- Two lifting chains pull a forklift's carriage up by this part.
- Datum: the front face of the carriage's steel back plate, x = 0, and the centre plane, y = 0. The part stands out level from that face and becomes one with it.
- The chains end in M16 studs at x = 39, y = ±70. Each has one nut above and one below, 24 mm across flats.
- A lift cylinder, 75 mm in diameter, stands at x = 87, y = 0. The carriage travels past it and past its clamp, which reaches 46 mm from the cylinder's axis.
- Each chain pulls with 8 kN at the rated load, and with 12 kN when the relief valve opens.
- The chains' tension is adjusted at the nuts.
- 200 a year.

I cut this from 20 mm S355 on the laser, drill the two holes and weld it to the back plate. One plate for both chains keeps their anchors level with each other.

The pull acts 39 mm from the weld. With 12 kN on half of the 210 mm root, bending is 12 kN x 39 mm / 7,000 mm³ = 67 MPa, so the plate needs no gussets, which would be in the way of the nuts.

The outline follows the cylinder. Two arms reach out to x = 65 around the studs, and between them the edge is cut back to x = 30. That stays 11 mm behind the cylinder's clamp as the carriage passes. Toward the outside the plate tapers from 210 to 180 mm.

The holes are 17.5 mm, so the studs can settle in line with their chains.

The part in FreeCAD (millimetres):

```python
"""Chain plate. Here x = 0 is the rear face of the 25 mm back plate, so the brief's datum lies at x = 25."""

import FreeCAD as App
import Part
from FreeCAD import Vector

SIDES = (-1, 1)
CLEAR = {3: 3.4, 4: 4.5, 5: 5.5, 6: 6.6, 8: 9, 10: 11, 12: 13.5, 16: 17.5}  # ISO 273


def about_u(half):
    """A half outline, closed by its mirror image in the sketch's first axis."""
    return half + [(u, -v) for u, v in reversed(half) if v]


HEAVY = 20
CHAIN_R = 48
FREE_X = 112
FREE_CHAIN_Y = 70
CARRIAGE_T = 25

corners = [Vector(u, v, 0) for u, v in about_u([(CARRIAGE_T, 105), (90, 90), (90, 50), (55, 42)])]
plate = Part.Face(Part.makePolygon(corners + corners[:1])).extrude(Vector(0, 0, HEAVY))

# Upright edges, except the two on the rear face
upright = [
    e for e in plate.Edges
    if abs(e.CenterOfMass.z - HEAVY / 2) < 0.01 and e.CenterOfMass.x > CARRIAGE_T + 1
]
plate = plate.makeFillet(10, upright)

for s in SIDES:
    plate = plate.cut(Part.makeCylinder(CLEAR[16] / 2, HEAVY, Vector(FREE_X - CHAIN_R, s * FREE_CHAIN_Y, 0)))

result = plate
Part.show(result)
```
